- Left side of a low tow cart's welded body, ties its cross members together. 150 a year, dry halls.
- Datum: floor and mid-body, y forward, z up. Outer face 190 mm left of centre. Body from y = −425 to the nose at 421.
- Cross members end in 24 mm wide tabs. Top height, thickness, tab centres: rear floor 113, 3, y −370 and −90; front floor 120, 3, 325 and 395; shelf 180, 2, 215 and 275; drive seat 223, 8, 75 and 155; ledge 300, 2, −395; tow bridge 328, 3, −65 and 15.
- Lid skirt outside: M4 screws at z 312, y −330, −160, 170.
- Deck underside at z 316: M5 screws 20 mm inboard, y 240 and 407.
- Gutter drain: tongue 14 wide and 1.5 thick, centred on y 222, underside at z 292.
- M16 connector at y −105, z 158; socket screws M4 at y 242 and 266, z 282.
- Tow pull of 260 N, shared with the opposite wall.

Six cross members have to meet this wall at set heights, so the wall is also the welding jig. I cut it from 2 mm DC01 by laser, with a slot for every tab, 0.2 mm larger than the tab each way. The slots for the bridge and the ledge open into the top edge, because both members lie flush with it, at 328 and 300 mm.

The deck needs a seat, so the top edge folds inward into a 30 mm eave between y = 228 and 418. It holds two pressed M5 nuts, and short notches at its ends free the bend. Three pressed M4 nuts take the lid's skirt. The drain slot is 7 mm high, which leaves an opening above the gutter's tongue.

Behind y = −367 the wall steps down to the ledge at 300 mm. The lower edge ends 38 mm above the floor. Edges that hands meet are broken 0.3 mm before powder coating.

CAD program (build123d, mm):

```python
"""Left wall. Its outer face lies at x = 0, 190 mm left of mid-body, and x runs inward; y and z are the brief's."""

from build123d import *

SKIN = 2
FRAME = 3
PLATE = 6
HEAVY = 8
BEAM = 15
HALF_WIDTH = 190
REAR = -425
SHOULDER = 421
SKIRT_Z, LEDGE_Z, DECK_Z, TOP_Z = 38, 300, 318, 332
EAVE_Z = DECK_Z - SKIN
WALL_TOP_Z = TOP_Z - 2 * SKIN
EAVE_Y, EAVE_W = (228, 418), 30
LID_REAR, LID_FRONT = -372, 220
LID_SCREW_Y, LID_SCREW_Z = (-330, -160, 170), 312
DECK_SCREW_X, DECK_SCREW_Y = 170, (240, 407)
PANEL_HOLE = 22.3
GUTTER_Y = LID_FRONT + 2
GUTTER_Z = (292, 310)
SPOUT = (14, 7)
DECK_SOCKET_AT, DECK_SOCKET_SCREWS = (254, 282), (24, 0)  # y, z on the left wall
ISOLATOR_AT, CHARGE_AT = (10, 250), (-45, 250)  # y, z on the right wall
SOCKET_AT, FITTING_SCREWS = (-298, 252), (0, 20)  # y, z of the battery socket on the right wall
ELBOW_AT = (-105, 158)
CASTER_H = 102
FLOOR_TOP_Z, FRONT_FLOOR_Z = CASTER_H + HEAVY + FRAME, CASTER_H + BEAM + FRAME
PIN_Y = -25
SWIVEL_Y = 115
SPRING_TRAVEL = 10
BLOCK_Z = (30, 135)
HOUSING_DROP = 64
CHANNEL_Z = BLOCK_Z[1] + SPRING_TRAVEL + HOUSING_DROP + PLATE
SHELF_Z = 180
WALL_TAB, WALL_TAB_PLAY = 24, 0.2
WALL_TABS = {  # top, gauge, and y of each tab
    "rear floor": (FLOOR_TOP_Z, FRAME, (-370, -90)), "front floor": (FRONT_FLOOR_Z, FRAME, (325, 395)), "ledge": (LEDGE_Z, SKIN, (-395,)),
    "bridge": (WALL_TOP_Z, FRAME, (PIN_Y - 40, PIN_Y + 40)), "bulkhead": (SHELF_Z, SKIN, (215, 275)), "seat": (CHANNEL_Z + HEAVY, HEAVY, (SWIVEL_Y - 40, SWIVEL_Y + 40)),
}
CLEAR = {3: 3.4, 4: 4.5, 5: 5.5, 6: 6.6, 8: 9}
CLINCH = {4: (5.4, 7.9), 5: (6.4, 8.7)}  # shank and body of a self-clinching nut
X = Vector(1, 0, 0)
Z = Vector(0, 0, 1)


def grid(pitch, about=(0, 0)):
    """The corners of a rectangle, or the ends of a line."""
    return sorted({(about[0] + i * pitch[0] / 2, about[1] + j * pitch[1] / 2) for i in (-1, 1) for j in (-1, 1)})


def level(z):
    return Plane.XY.offset(z)


def drill(plane, spots, d, depth=None):
    """Round holes into a plane, or right through."""
    with BuildSketch(plane) as holes:
        with Locations(*spots):
            Circle(d / 2)
    extrude(holes.sketch, -(depth or 500), both=depth is None, mode=Mode.SUBTRACT)


def pad(plane, spots, size, height, r=0, mode=Mode.ADD):
    """Rectangular pads on a plane, or pockets."""
    with BuildSketch(plane) as pads:
        with Locations(*spots):
            RectangleRounded(size[0], size[1], r) if r else Rectangle(size[0], size[1])
    extrude(pads.sketch, height, mode=mode)


def panel(plane, corners, height, r=0):
    """A flat of any outline, its corners rounded by r."""
    with BuildSketch(plane) as outline:
        with BuildLine():
            Polyline(*corners, close=True)
        make_face()
        if r:
            fillet(outline.vertices(), r)
    extrude(outline.sketch, height, dir=plane.z_dir)


def flange(middle, length, out, up, height, t, relief=False):
    """Folds an edge of a sheet. middle: the middle of the sharp outside corner; out: away from the sheet; height: over the outside."""
    plane = Plane(middle, x_dir=out, z_dir=out.cross(up))
    with BuildSketch(plane) as setback:
        Rectangle(2 * t, t, align=(Align.MAX, Align.MIN))
    extrude(setback.sketch, length / 2, both=True, mode=Mode.SUBTRACT)
    if relief:
        with BuildSketch(Plane(middle, x_dir=out, z_dir=up)) as reliefs:
            with Locations(*grid((0, length + t))):
                Rectangle(5.5 * t, t)
        extrude(reliefs.sketch, t, mode=Mode.SUBTRACT)
    with BuildSketch(plane) as bend:
        with BuildLine():
            RadiusArc((-2 * t, 0), (0, 2 * t), -2 * t)
            Polyline((0, 2 * t), (0, height), (-t, height), (-t, 2 * t))
            RadiusArc((-t, 2 * t), (-2 * t, t), t)
            Line((-2 * t, t), (-2 * t, 0))
        make_face()
    extrude(bend.sketch, length / 2, both=True)


side = -1

step = LID_REAR + 5
with BuildPart() as wall:
    panel(Plane.YZ, [(REAR, SKIRT_Z), (SHOULDER, SKIRT_Z), (SHOULDER, EAVE_Z - 6), (EAVE_Y[1], EAVE_Z - 6), (EAVE_Y[1], EAVE_Z), (EAVE_Y[0], EAVE_Z),
                     (EAVE_Y[0], EAVE_Z - 6), (EAVE_Y[0] - 3, EAVE_Z - 6), (EAVE_Y[0] - 3, EAVE_Z), (LID_FRONT - 5, EAVE_Z), (LID_FRONT - 5, WALL_TOP_Z),
                     (step, WALL_TOP_Z), (step, LEDGE_Z), (REAR, LEDGE_Z)], -side * SKIN)
    fillet(wall.edges().filter_by(Axis.X).group_by(Axis.Y)[0], 3)
    flange((0, sum(EAVE_Y) / 2, EAVE_Z), EAVE_Y[1] - EAVE_Y[0], Z, X * -side, EAVE_W, SKIN)
    drill(level(EAVE_Z), [(side * (DECK_SCREW_X - HALF_WIDTH), y) for y in DECK_SCREW_Y], CLINCH[5][0], SKIN)
    drill(Plane.YZ, [(y, LID_SCREW_Z) for y in LID_SCREW_Y], CLINCH[4][0])
    for top, t, places in WALL_TABS.values():
        pad(Plane.YZ, [(y, top - t / 2) for y in places], (WALL_TAB + WALL_TAB_PLAY, t + WALL_TAB_PLAY), -side * SKIN, mode=Mode.SUBTRACT)
    pad(Plane.YZ, [(GUTTER_Y, GUTTER_Z[0] + (SPOUT[1] - WALL_TAB_PLAY) / 2)], (SPOUT[0] + WALL_TAB_PLAY, SPOUT[1]), -side * SKIN, mode=Mode.SUBTRACT)
    if side < 0:
        drill(Plane.YZ, [ELBOW_AT], 16.3)
        drill(Plane.YZ, grid(DECK_SOCKET_SCREWS, DECK_SOCKET_AT), CLEAR[4])
    else:
        drill(Plane.YZ, [ISOLATOR_AT, CHARGE_AT], PANEL_HOLE)
        drill(Plane.YZ, grid(FITTING_SCREWS, SOCKET_AT), CLEAR[4])

result = wall.part
```
